- Turns a screw's rotation into the 20 mm lift of a capacitor electrode, and ends the travel both ways.
- Datum: the lower stop face, z = 0, in a recess of 21 mm diameter.
- Upper stop: a flat ceiling at z = 24, in a 25 mm bore.
- Sleeve to be lifted: stainless, 15.97 mm outside, its end at z = -2 when down; tapped M10 x 1, 13 mm deep, with a 9 mm bore below. Its guide is round; only a bellows fixed to its foot keeps it from turning.
- The sleeve's height against the nut must be set at assembly, then stay fixed.
- Drive screw: stainless, M6 x 0.75, threaded from z = -13.5 to 24; it turns but does not rise.
- Load: 200 N downward, always the same way; about 800 N on the screw's thread when a motor runs into the upper stop.
- Air from under the nut must escape upward.
- Greased; 100,000 strokes.
- 2,000 a year.

Between stops 24 mm apart, a 20 mm stroke leaves a flange 4 mm thick. At 20 mm diameter it enters the lower recess with 0.5 mm to spare all round.

The drive thread runs through flange and spigot, 15 mm in all. That is 20 turns of about 7 mm² each, so even 800 N gives only about 6 MPa. Phosphor bronze suits this slow, greased running on stainless steel. The nut is turned from bar.

The 11 mm spigot has an M10 x 1 thread with a 2 mm relief under the flange. Screwing it in or out of the sleeve sets the electrode's height.

Two M2.5 holes on a 13.2 mm circle take set screws, which press on the sleeve's end and jam the thread. This locks at any angle, where a cross pin would need drilling at assembly. Two plain 2.5 mm holes at right angles to them take a pin spanner, and afterwards let the air through.

The model, in CadQuery:

```python
"""Drive nut."""

import cadquery as cq

EDGE = 0.3
STROKE = 20
BUSH_FLANGE_T = 1.5
NUT_D = 10
NUT_L = 11
NUT_NECK_D = 8.6
NUT_FLANGE_D = 20
SPANNER_D, SPANNER_TURN = 2.5, 90  # holes for a pin spanner, which also pass the air from under the nut
SET_D = 2.5
LOCK_CIRCLE = 13.2
LOCK_COUNT = 2
RELIEF_W, THREAD_LEAD = 2, 0.7
CAP_H = 33
CAP_WEB = 1.5
BEARING_H = 6
CAP_ROOM = CAP_H - BEARING_H - CAP_WEB
NUT_FLANGE_T = CAP_ROOM - BUSH_FLANGE_T - STROKE
SCREW_D = 6

flange = (
    cq.Workplane("XY")
    .circle(NUT_FLANGE_D / 2)
    .extrude(NUT_FLANGE_T)
    .edges("%CIRCLE")
    .chamfer(EDGE)
)

nut = (
    cq.Workplane("XY", origin=(0, 0, -NUT_L))
    .circle(NUT_D / 2)
    .extrude(NUT_L - RELIEF_W)
    .faces("<Z")
    .edges()
    .chamfer(THREAD_LEAD)
    .faces(">Z")
    .workplane()
    .circle(NUT_NECK_D / 2)
    .extrude(RELIEF_W)
    .union(flange)
)

result = (
    nut.faces(">Z")
    .workplane(origin=(0, 0, 0))
    .hole(SCREW_D)
    .polarArray(LOCK_CIRCLE / 2, 0, 360, LOCK_COUNT)
    .hole(SET_D)
    .polarArray(LOCK_CIRCLE / 2, SPANNER_TURN, 360, LOCK_COUNT)
    .hole(SPANNER_D)
)
```
